When a rail cart overruns, its corners meet soft buffers at the lane's end. This part takes that blow, about 10 kN, and shelters a small optical sensor that looks out along the lane.

Measured from the block's centre on the end panel:
- the buffer is 60 across with a 4 mm rounded nose, at the same height, 18 further outboard;
- the panel has four M4 screw places, 40 apart across and 28 up;
- the sensor is 45.8 x 14.8 x 25.8 deep, seated on the panel, its lead leaving backwards; two round eyes, 8 across and 18 apart side by side, stand 1.5 proud of its front;
- a bumper starts 36.5 inboard and stands 42 proud; the block must stay behind its face;
- over one block a 20 mm round sensor has its centre 32 above.

Screws must stay tight for years at 0 to 40 °C. Make 1600 a year.

The blow comes first. Where buffer and block overlap, about 1270 mm² of solid face is left after window and screw holes, so 10 kN gives under 8 MPa. Acetal bears that easily, and it mills cleanly in two set-ups.

The block is 70 x 43 and 32 deep, 10 behind the bumper's face. At 44 high its top would just reach the round sensor above, with no gap for tolerance; at 43 it clears the sensor by 0.5 and still keeps the blow under 8 MPa. From the back, a 46 x 15 pocket, 26 deep, takes the sensor. The 6 mm left in front has a 40 x 10 window for its view. Above and below the pocket 14 mm of plastic leads the force to the panel.

Plastic creeps under a screw head, so the four holes are 6.2 wide for steel sleeves that carry the clamping force. Bores 10 wide and 7 deep sink the heads and the 9 mm washers under them, which lap the plastic and hold it, so the buffer meets plastic and not screws.

CAD program (build123d, mm):

```python
"""Corner block. Meets the end stop, and shields an optical sensor."""

from build123d import *

CORNER_SIZE = (70, 43, 32)  # its top clears the round sensor above by 0.5
CORNER_PITCH = (40, 28)
CORNER_WINDOW = (40, 10)
CORNER_POCKET = (46, 15, 26)
SLEEVE_HOLE = {4: 6.2, 5: 7.2}
UP = (0, 0, 1)
RIGHT = (1, 0, 0)
FRONT = (0, -1, 0)
CUT, BOTH = Mode.SUBTRACT, (-1, 1)
UNDER_TOP = (Align.CENTER, Align.CENTER, Align.MAX)


def at(x, y, z, way=UP):
    """A place whose z points along way; on a level axis its x points up."""
    return Plane((x, y, z), x_dir=RIGHT if way[2] else UP, z_dir=way).location


def face_at(points, y=0):
    """Places on an end panel's face, looking out."""
    return [at(x, y, z, FRONT) for x, z in points]


def grid(centre, across, high=0):
    """Two or four points about a centre."""
    return [(centre[0] + i * across / 2, centre[1] + k * high / 2) for i in (BOTH if across else (0,)) for k in (BOTH if high else (0,))]


def holes(d, points):
    with Locations(*points):
        Circle(d / 2, mode=CUT)


def windows(w, h, r, points):
    with Locations(*points):
        RectangleRounded(w, h, r, mode=CUT)


def bore(d, deep, places):
    with Locations(*places):
        Cylinder(d / 2, deep, align=UNDER_TOP, mode=CUT)


CORNER_BORE, POCKET_R = (10, 7), 3.5

w, h, deep = CORNER_SIZE
with BuildPart() as p:
    with BuildSketch(Plane.XZ):
        RectangleRounded(w, h, 2)
        windows(*CORNER_WINDOW, POCKET_R, [(0, 0)])
        holes(SLEEVE_HOLE[4], grid((0, 0), *CORNER_PITCH))
    extrude(amount=deep)
    with BuildSketch(Plane.XZ):
        RectangleRounded(*CORNER_POCKET[:2], POCKET_R)
    extrude(amount=CORNER_POCKET[2], mode=CUT)
    bore(*CORNER_BORE, face_at(grid((0, 0), *CORNER_PITCH), -deep))

result = p.part
```
